A robot's wrist swings in a fork. A reducer carries one side; please design the journal for the other. Everything is measured inward along the swing axis from the fork's outer face.

The fork's cheek is 13 mm thick, with a bore of 43.04 and four M4 threads on a 56 circle. The wrist begins at 15 mm. Pressed into it, flush, is a sealed ball bearing, 40 x 52 x 7, whose inner ring will be bonded to your part. The reducer already fixes the wrist sideways, so the bearing must find its own place.

A cable reel with a 29.6 mm shank turns inside your part, through 270°. Its rim turns 9.5 mm outside the fork's face, over everything that you put there, screw heads included.

Radial load at the bearing: 600 N. Dry, under a cover. 150 a year.

The part is a hollow flanged stub, and the reel sets its bore: 30 mm round a 29.6 shank. The bearing sets the outside at 39.96, which leaves a 5 mm wall. With the load 5.5 mm beyond the cheek, bending is negligible.

A 43 mm pilot centres it in the cheek. The pilot ends at 14.5 mm, half a millimetre short of the bearing, so the inner ring is not pushed sideways and settles where the reducer puts it before the bond sets. The journal runs on to 22 mm, the bearing's full width.

Outside is a flange of 66 mm, 4 thick, with four 4.5 holes. M4 heads add 4 mm, so 8 mm stand under the reel's rim at 9.5.

I turn it from C45 bar. Pilot and journal are cut in one chucking, because their alignment is the wrist's alignment. Steel also gives the reel a smooth bore to run in. It is blackened, which leaves the fits alone.

CAD program (FreeCAD, mm):

```python
"""J5 stub."""

import math
import FreeCAD as App
import Part
from FreeCAD import Vector

CLEARANCE = {3: 3.4, 4: 4.5, 5: 5.5, 6: 6.6, 8: 9, 10: 11, 12: 13.5, 16: 18}
LEAD = 0.5  # lead-in of bores and spigots
PLAY = 0.04


def circle_of(count, pcd, z=0, start=0):
    turns = [math.radians(start + 360 * k / count) for k in range(count)]
    return [Vector(pcd / 2 * math.cos(t), pcd / 2 * math.sin(t), z) for t in turns]


FORK_X = 54
STUB_D, STUB_SHOULDER, STUB_BORE, STUB_FLANGE, STUB_FLANGE_T, STUB_PCD = 40, 43, 30, 66, 4, 56
STUB_BEARING = (STUB_D, 52, 7)
WRIST_X = 39


def revolved(points):
    """Revolves a profile in the XZ plane about the Z axis."""
    face = Part.Face(Part.makePolygon([*points, points[0]]))
    return face.revolve(Vector(0, 0, 0), Vector(0, 0, 1), 360)


def eased(corners):
    """A profile whose corners carry a third number are chamfered by it."""
    points = []
    for before, (r, h, *size), after in zip([corners[-1], *corners], corners, [*corners[1:], corners[0]]):
        corner = Vector(r, 0, h)
        if size:
            for other in (before, after):
                way = Vector(other[0] - r, 0, other[1] - h).normalize()
                points.append(corner + way * size[0])
        else:
            points.append(corner)
    return points


STUB_FLOAT = 0.5  # a bearing finds its own place on its stub or sleeve and is bonded there
STUB_L = FORK_X - WRIST_X + STUB_BEARING[2]
STUB = eased([
    (STUB_BORE / 2, -STUB_FLANGE_T, 1),
    (STUB_FLANGE / 2, -STUB_FLANGE_T, LEAD),
    (STUB_FLANGE / 2, 0),
    (STUB_SHOULDER / 2, 0),
    (STUB_SHOULDER / 2, FORK_X - WRIST_X - STUB_FLOAT, 0.3),
    ((STUB_D - PLAY) / 2, FORK_X - WRIST_X - STUB_FLOAT),
    ((STUB_D - PLAY) / 2, STUB_L, LEAD),
    (STUB_BORE / 2, STUB_L, 1),
])
STUB_HOLES = [Part.makeCylinder(CLEARANCE[4] / 2, STUB_FLANGE_T, spot)
              for spot in circle_of(4, STUB_PCD, -STUB_FLANGE_T, 45)]

result = revolved(STUB).cut(STUB_HOLES)
Part.show(result)
```
